This piece crosses behind the wearer's pelvis in a powered walking frame and guides two sliding bars, 39.9 mm high and 14 mm deep, that set the hip width; take the point on the bars' centre line, midway between the hips, as datum. Its front seats 16 mm ahead of the datum on two plate edges, 91 mm to each side, with M4 threads 28 mm above and below, in notches 78.4 mm high; from behind, a clamp on each side presses on the bar with M5 screws at 112 and 132 mm out and 28 mm above and below, its feet ending 1.3 mm behind the datum, and a 6 mm pin at 64 mm on each side must stop the bar. Each hip brings up to 130 N m about the crosswise axis and each clamp another 50 N m from a handle; 50 a year.

Both bars must slide without rocking and then lock, so they share one straight groove, 40 mm high and 8 mm deep, milled along a 280 mm beam of 7075-T6. The groove's floor lies 7 mm ahead of the datum and leaves a 9 mm web in front. The rims end 1 mm behind the datum, 0.3 mm short of the clamps' feet, so the screws squeeze the bar and not the rim.

The beam is 72 mm high at its ends, where 16 mm of metal above and below the groove holds the screws. Between them it drops to 54 mm to save mass. The M5 holes are threaded through the full 17 mm.

Hip and handle together put 180 N m on a pair of M4 screws 56 mm apart, or 3.2 kN, which a class 8.8 screw holds. The stop pins press into reamed holes. The sliding faces are hard anodised.

CAD program (CadQuery, mm):

```python
"""Pelvic beam. The origin is the datum; x runs across the wearer, y up and z to the rear."""

import cadquery as cq

CLEAR = {3: 3.4, 4: 4.5, 5: 5.5, 6: 6.6, 8: 9}
PIN_TIGHT = -0.03
SLIDE_W = 40
SLIDE_T = 14
SLIDE_PIN = 64  # the stop slot stays inboard of the slide's twisted length at every width
BEAM_HALF, BEAM_H, BEAM_EAR_H, BEAM_EAR_FROM, BEAM_WEB, BEAM_GROOVE, BEAM_BOLT = 140, 54, 72, 78, 9, 8, 28
BRIDGE_SCREWS = (112, 132)
BACK_HALF = 95
SIDE_T = 8


def drill(body, points, d, z0, z1):
    return body.cut(cq.Workplane("XY", origin=(0, 0, z0)).pushPoints(points).circle(d / 2).extrude(z1 - z0))


SLIDE_PIN_D = 6
BEAM_BOLTS = [(side * (BACK_HALF - SIDE_T / 2), way * BEAM_BOLT) for side in (-1, 1) for way in (-1, 1)]
BRIDGE_BOLTS = [(x, way * BEAM_BOLT) for x in BRIDGE_SCREWS for way in (-1, 1)]
BEAM_Z0, BEAM_Z1 = -SLIDE_T / 2 - BEAM_WEB, -SLIDE_T / 2 + BEAM_GROOVE

quarter = [(BEAM_HALF, BEAM_EAR_H / 2, 4), (BEAM_EAR_FROM + 4, BEAM_EAR_H / 2, 6), (BEAM_EAR_FROM - 8, BEAM_H / 2, 10)]
upper = [(x, y) for x, y, r in quarter] + [(-x, y) for x, y, r in quarter[::-1]]
beam = (
    cq.Workplane("XY", origin=(0, 0, BEAM_Z0))
    .polyline(upper + [(-x, -y) for x, y in upper])
    .close()
    .extrude(BEAM_Z1 - BEAM_Z0)
)
for x, y, r in quarter:
    beam = beam.edges("|Z").filter(lambda e: abs(abs(e.Center().x) - x) < 0.01).fillet(r)

beam = beam.cut(
    cq.Workplane("XY", origin=(0, 0, -SLIDE_T / 2)).box(
        2 * (BEAM_HALF + 10), SLIDE_W, BEAM_GROOVE, centered=(True, True, False)
    )
)
beam = drill(beam, BEAM_BOLTS, CLEAR[4], BEAM_Z0, BEAM_Z1)
beam = drill(beam, [(side * x, y) for x, y in BRIDGE_BOLTS for side in (-1, 1)], 5, BEAM_Z0, BEAM_Z1)
beam = drill(beam, [(side * SLIDE_PIN, 0) for side in (-1, 1)], SLIDE_PIN_D + PIN_TIGHT, BEAM_Z0, BEAM_Z1)

result = beam
```
